- Purpose: keep the live tabs of a 115 V interlock switch from the bare, earthed metal deck on which the switch lies.
- Datum: the middle of the switch's body, which measures 27.8 mm in x and 15.9 mm in y.
- Two M3 screws pass through switch and deck at (-11.1, 5.15) and (11.1, -5.15) mm.
- One tab points to -y at x = -9 and ends at y = -15.95. The other points to +x at y = -1.5 and ends at x = 21.9. Their lower edges are 2.75 mm above the switch's underside.
- Insulation must reach at least 3 mm past the body and both tab tips.
- The switch is set by sliding it up to 1.5 mm either way in y; the insulation must go with it.
- Free deck: to x = -22, y = -23 and y = 15 mm.
- Toward +x, the barb of a cable tie mount stands 3.5 mm out of the deck. It is 5.8 mm across, with its middle at (28, -11.5) mm when the switch is at mid-setting.
- From y = 8.9 mm a fixed striker passes 1.5 mm above the deck.
- Air inside may reach about 60 °C. 400 are needed a year.

With 2.75 mm of air under the tabs, a bent tab or a loose strand could reach the earthed deck. A flat sheet under the whole switch closes that path, and the switch's own screws hold it.

Polyester film insulates well, stays flat under the screws and is far from its limit at 60 °C. It is cut by laser, so 400 a year need no die.

The sheet is 42 x 30 mm and sits off-centre by 4 mm toward each tab. It runs from -17 to 25 mm in x and from -19 to 11 mm in y. That puts its edges just over 3 mm past the body and the tab tips.

A straight edge at x = 25 mm clears the tie mount's barb by less than 0.2 mm, and the play of the sheet's holes on their screws, 0.2 mm, can use that up. So this edge is cut back by 1 mm, to x = 24 mm, from y = -6 mm down to the corner. That clears the barb by 1.1 mm at every setting, well over the play, and still leaves over 3 mm round the tab.

Two round 3.4 mm holes fit the M3 screws closely, so the sheet moves with the switch when it is set. Slots would let it stay behind.

At 0.5 mm thick it passes under the striker with 1 mm to spare. The corners have a 2 mm radius, which the cut beside the barb trims at one of them.

The model, in build123d:

```python
"""Switch insulator. Lies between the interlock's tabs and the deck"""

from build123d import *

CLEAR = {2.5: 2.9, 3: 3.4, 4: 4.5}
TAB_L = 8
MICRO_HOLES = [(-11.1, 5.15), (11.1, -5.15)]
INSULATOR, INSULATOR_T = (42, 30), 0.5
BARB_NOTCH = (1, 13)  # in x and y, from the corner beside the tie mount's barb

with BuildPart() as sheet:
    with BuildSketch():
        with Locations((TAB_L / 2, -TAB_L / 2)):
            RectangleRounded(*INSULATOR, 2)
            with Locations((INSULATOR[0] / 2, -INSULATOR[1] / 2)):
                Rectangle(2 * BARB_NOTCH[0], 2 * BARB_NOTCH[1], mode=Mode.SUBTRACT)
        with Locations(*MICRO_HOLES):
            Circle(CLEAR[3] / 2, mode=Mode.SUBTRACT)
    extrude(amount=INSULATOR_T)

result = sheet.part
```
